- Roof of a quadcopter's camera cage, and seat of its video transmitter.
- Datum: the camera's tilt axis on the centreline, 13.5 mm below the deck's underside; distances in mm.
- Posts, M3: ±14.5 across, 5.5 ahead; ±13.5 across, 38.5 behind.
- Camera: its lens barrel, 17.5 across, lies 19 to 29 from the axis and must tilt 35° up.
- Camera side plates, 2 thick: upright tabs, 7 long, at ±10.5, 3.5 behind; grip them endwise.
- Transmitter, 18 square, centred 30.5 behind: M2 screws from below on a 14 square. Its heat sink, 8.4 x 16 with corners rounded 0.5, hangs down through the deck. It sheds 9.6 W, partly through its base.
- A strap, 18 wide, wraps the deck 11.5 behind the axis; its sides are 36 apart.
- Lifting load 30 N. Outdoors. 3,000 a year.

Heat picks the material. The transmitter sheds 9.6 W, and an aluminium deck spreads part of it to the four posts, which a plastic laminate would not. I use 7075-T6 sheet, 2 mm thick.

The heat sink passes through a 9.4 x 17 mm window, 0.5 mm clear along its sides and 0.2 mm at its corners, where the window is rounded 1.7 mm. The rest of the transmitter's base lies flat on the deck.

At the front a notch runs back to 5 mm ahead of the tilt axis. Ahead of its rounded inner corners it is 19 mm wide or more, so the 17.5 mm lens barrel can rise between its sides. Two ears beside it reach forward round the front posts.

The deck is 36 mm wide where the strap goes round. The tab slots are 6.92 mm long for a 7 mm tab, which takes out the play, and side reliefs keep the cutter's radius away from the tab's corners. All features go straight through, so the deck is milled from one side.

CAD program (FreeCAD, mm):

```python
"""Nose deck, its underside on z = 0. Ahead is -y; the camera's tilt axis lies at y = -69.5, z = -13.5."""

import math
import FreeCAD as App
import Part
from FreeCAD import Vector

THIN_T = 2
M2_HOLE, M3_HOLE = 2.2, 3.2
NOSE_POSTS = [(side * x, y) for x, y in ((14.5, -75), (13.5, -31)) for side in (1, -1)]
NOSE_DECK_W, NOTCH_Y = 36, -74.5
NOSE_DECK = [(9.3, NOTCH_Y, 4), (9.8, -82, 2), (19.5, -80, 4), (NOSE_DECK_W / 2, -69, 10), (NOSE_DECK_W / 2, -26.5, 4.5)]
CAMERA_W = 19
TAB_Y = -66
TAB_L = 7
TAB_RELIEF = 2
TAB_PLAY = 0.2
PINCH = 0.08  # a side plate is so much higher than the posts, and its tabs so much longer than their slots
SIDE_X = (CAMERA_W + THIN_T) / 2
VTX_Y = -39
VTX_HOLES = 14
VTX_SINK = (8.4, 16, 29)  # heat sink that hangs into the cage, down to the air that passes under the camera


def corner_arc(before, corner, after, radius):
    """Start, middle and end of the arc that rounds a corner."""
    a, b = (before - corner).normalize(), (after - corner).normalize()
    half = a.getAngle(b) / 2
    reach = radius / math.tan(half)
    return corner + a * reach, corner + (a + b).normalize() * (radius / math.sin(half) - radius), corner + b * reach


def rounded(corners):
    """A polygon of (x, y, radius) corners, each rounded to its own radius."""
    points = [Vector(x, y, 0) for x, y, radius in corners]
    arcs = [
        corner_arc(before, here, after, corner[2])
        for before, here, after, corner in zip(points[-1:] + points[:-1], points, points[1:] + points[:1], corners)
    ]
    edges = []
    for corner, (start, middle, end), following in zip(corners, arcs, arcs[1:] + arcs[:1]):
        if corner[2]:
            edges.append(Part.Arc(start, middle, end).toShape())
        edges.append(Part.LineSegment(end, following[0]).toShape())
    return Part.Face(Part.Wire(edges))


def both_sides(half):
    return half + [(-x, y, r) for x, y, r in reversed(half)]


def tab_slots():
    """Each slot grips its tab by the ends; reliefs in the sides free the corners."""
    x, y, relief = (THIN_T + TAB_PLAY) / 2, (TAB_L - PINCH) / 2, TAB_RELIEF - 0.2
    deep, r = x + relief / 2, relief / 2 - 0.1
    end = [(x, y - relief, 0), (deep, y - relief, r), (deep, y, r)]
    slot = rounded(both_sides([(a, -b, radius) for a, b, radius in reversed(end)] + end))
    return [slot.translated(Vector(side_x, TAB_Y, 0)) for side_x in (SIDE_X, -SIDE_X)]


up = Vector(0, 0, THIN_T)
deck = rounded(both_sides(NOSE_DECK)).extrude(up)

cuts = [Part.makeCylinder(M3_HOLE / 2, THIN_T, Vector(x, y, 0)) for x, y in NOSE_POSTS]
for x in (-VTX_HOLES / 2, VTX_HOLES / 2):
    for y in (-VTX_HOLES / 2, VTX_HOLES / 2):
        cuts.append(Part.makeCylinder(M2_HOLE / 2, THIN_T, Vector(x, VTX_Y + y, 0)))

sink_x, sink_y = (VTX_SINK[0] + 1) / 2, (VTX_SINK[1] + 1) / 2
sink = rounded(both_sides([(sink_x, VTX_Y - sink_y, 1.7), (sink_x, VTX_Y + sink_y, 1.7)]))
cuts.append(sink.extrude(up))
cuts += [slot.extrude(up) for slot in tab_slots()]

result = deck.cut(cuts)
Part.show(result)
```
